The part closes the fan end of a sealed 4 kW motor and carries its rear bearing. Datum: motor axis and the frame's end face, plus toward the fan; angles anticlockwise from the right, seen from the fan.

- Frame: bore 156 H7; M8 threads at radius 89.5 mm, at 90°, 219° and 321°.
- Bearing 62 x 16 mm, from -4.2 to +11.8 mm, free to slide; a 2.2 mm high spring washer behind it pushes with up to 140 N. Radial load 210 N. Pocket true to the part's own seat in the frame bore within 0.02 mm.
- Shaft seal 30 x 47 x 7 mm, outside the bearing.
- Fan: flat back at +27 mm.
- Sheet cowl: inside radius 101 mm, flattened 96 mm below the axis; M5 radial screws at 96°, 213° and 327°, at +5.5 mm.
- Fan air leaves between this part and the cowl; no 12 mm finger may enter there.
- IP55. The foundry fills no iron section under 4 mm. 20,000 a year.

Cast iron gives a stiff bearing seat, and at 20,000 a year sand casting forms the bowl, ears and guard in one piece. The web is 4 mm thick, the foundry's limit, and the hub ends at +24 mm, 3 mm short of the fan.

The pocket is 62 H7, from -10 to +14 mm, which leaves exactly the 2.2 mm for the washer. Beyond it, the seal is pressed in from inside, against a shoulder at +22 mm. A 5 mm long spigot centres the part in the frame. It is cast thicker and turned to a 3 mm wall, in one chucking with the pocket, so both run true.

Each M8 bolt lies only 6° from a cowl screw, so one ear, 25 mm wide and 11 mm thick, takes both. The ears end at radius 100.8 mm, 0.2 mm inside the cowl.

Between the ears stand 44 ribs, 4.5 mm wide and 7 mm high, with gaps of about 8 mm that stop a finger. They end 1.5 mm short of the cowl.

The part in CadQuery (millimetres):

```python
"""Rear shield."""

from math import cos, radians, sin, tan
import cadquery as cq

DRAFT = 1.5
BARREL_R = 82
REAR_SEAT_D = 156
BOLT_R = 89.5
REAR_LUGS = (90, 219, 321)
SHIELD_R = 82
SHIELD_WEB = 19
SHIELD_WALL = 4
HUB_R, HUB_TOP = 29.5, 24
BOSS_R, BOSS_L, POCKET_FLOOR = 36, 10, 14  # the bearing's housing
SPIGOT_L, SPIGOT_WALL = 5, 3  # a transition fit, H7/js6
SPOTFACE_D = 20
EAR_W, EAR_T, EAR_CHAMFER = 25, 11, 1  # each ear of the rear shield takes a bolt and a cowl screw
GUARD_W, GUARD_H, GUARD_PLAY, GUARD_GAPS = 4.5, 7, 1.5, (16, 14, 17)  # ribs across the cowl's outlet leave gaps under 8
BEARING_OD = 62
SEAL_OD = 47
SEAL_FLOOR = 22
SEAL_STOP_D = 40
SEAL_LEAD_IN = 20
COWL_R = 102
COWL_T = 1
COWL_FLAT = 97  # the underside is flattened to clear the bed
COWL_SCREWS = (96, 213, 327)
EARS, EAR_R = [(a + b) / 2 for a, b in zip(REAR_LUGS, COWL_SCREWS)], COWL_R - COWL_T - 0.2
TAPS = {3: (2.5, 0.5), 5: (4.2, 0.8), 8: (6.8, 1.25), 10: (8.5, 1.5)}
SHORT_THREAD_L = 11
M8_CLEAR = 9


def turned(*points):
    """A body of revolution about z, from (radius, z) corners."""
    return cq.Workplane("XZ").polyline(points).close().revolve(360, (0, 0, 0), (0, 1, 0))


def drill_depth(size, length):
    return length + 2 * TAPS[size][1]


def tapped(size, length):
    """The room of a blind tapped hole, downward from z = 0."""
    r, depth = TAPS[size][0] / 2, drill_depth(size, length)
    return turned((0, 1), (size / 2, 1), (size / 2, -length), (r, -length), (r, -depth), (0, -depth - r * tan(radians(20))))


def lean(height, angle=DRAFT):
    return height * tan(radians(angle))


def polar(radius, angle):
    return radius * cos(radians(angle)), radius * sin(radians(angle))


def lug(angle, width, reach, height):
    """A radial lug with draft."""
    root, half = BARREL_R - 4.5, width / 2
    return (
        cq.Workplane("XY")
        .polyline([(root, -half - 0.5), (reach, -half), (reach, half), (root, half + 0.5)])
        .close()
        .extrude(height, taper=DRAFT)
        .rotate((0, 0, 0), (0, 0, 1), angle)
    )


def shield_body(seat_d, face):
    """Bowl and hub; z points away from the frame."""
    spigot, inside, roof = seat_d / 2, seat_d / 2 - SPIGOT_WALL, SHIELD_WEB - SHIELD_WALL
    body = turned((0, -BOSS_L), (BOSS_R, -BOSS_L), (BOSS_R + 1, roof), (inside - 1, roof), (inside, -SPIGOT_L), (spigot - 0.8, -SPIGOT_L),
                  (spigot, 0.8 - SPIGOT_L), (spigot, 0), (SHIELD_R, 0), (SHIELD_R - 2, face), (HUB_R + 1, face), (HUB_R, HUB_TOP), (0, HUB_TOP))
    # both corners of the groove's roof, then the outer rim
    body = body.edges(cq.selectors.BoxSelector((-1, -1, roof - 1), (1, 1, roof + 1))).fillet(3)
    return body.edges(cq.selectors.RadiusNthSelector(-2)).fillet(5)


def guard_ribs():
    """Ribs at even steps from ear to ear keep a finger from the fan; their tips follow the cowl and its flat."""
    for start, end, gaps in zip(EARS, (*EARS[1:], EARS[0] + 360), GUARD_GAPS):
        for k in range(1, gaps):
            angle = start + 6 + (end - start - 12) * k / gaps
            wall = COWL_FLAT / max(-sin(radians(angle)), COWL_FLAT / COWL_R)
            length = wall - COWL_T - GUARD_PLAY - (SHIELD_R - 3)
            yield (
                cq.Workplane("XY")
                .placeSketch(cq.Sketch().rect(length, GUARD_W).vertices().fillet(1))
                .extrude(GUARD_H, taper=DRAFT)
                .translate((SHIELD_R - 3 + length / 2, 0, 0))
                .rotate((0, 0, 0), (0, 0, 1), angle)
                .val()
            )


def rear_shield_body():
    shield = shield_body(REAR_SEAT_D, SHIELD_WEB)
    tips = cq.Workplane("XY").circle(EAR_R).extrude(EAR_T).faces(">Z").edges().chamfer(EAR_CHAMFER)
    for a in EARS:
        shield = shield.union(lug(a, EAR_W, EAR_R + 6, EAR_T).intersect(tips))
    return shield.union(cq.Workplane("XY").newObject(list(guard_ribs())))


SHIELD_BORE = [(BEARING_OD / 2 + 0.8, -BOSS_L), (BEARING_OD / 2, 0.8 - BOSS_L), (BEARING_OD / 2, POCKET_FLOOR), (SEAL_OD / 2 + lean(1, SEAL_LEAD_IN), POCKET_FLOOR),
               (SEAL_OD / 2, POCKET_FLOOR + 1), (SEAL_OD / 2, SEAL_FLOOR), (SEAL_STOP_D / 2, SEAL_FLOOR)]


def bored_shield(body, lugs, seat):
    bolts = [polar(BOLT_R, a) for a in lugs]
    bore = turned((0, -BOSS_L), *SHIELD_BORE, (SEAL_STOP_D / 2, HUB_TOP), (0, HUB_TOP))
    spotfaces = cq.Workplane("XY", origin=(0, 0, seat)).pushPoints(bolts).circle(SPOTFACE_D / 2).extrude(HUB_TOP)
    holes = cq.Workplane("XY", origin=(0, 0, -1)).pushPoints(bolts).circle(M8_CLEAR / 2).extrude(seat + 2)
    return body.cut(bore).cut(spotfaces).cut(holes)


def radial(tool, angle, radius, z):
    """Put a tool on a cylinder about z, looking outward."""
    return tool.rotate((0, 0, 0), (0, 1, 0), 90).translate((radius, 0, z)).rotate((0, 0, 0), (0, 0, 1), angle)


shield = bored_shield(rear_shield_body(), REAR_LUGS, EAR_T)
for a in COWL_SCREWS:
    shield = shield.cut(radial(tapped(5, SHORT_THREAD_L), a, EAR_R, EAR_T / 2))

result = shield
```
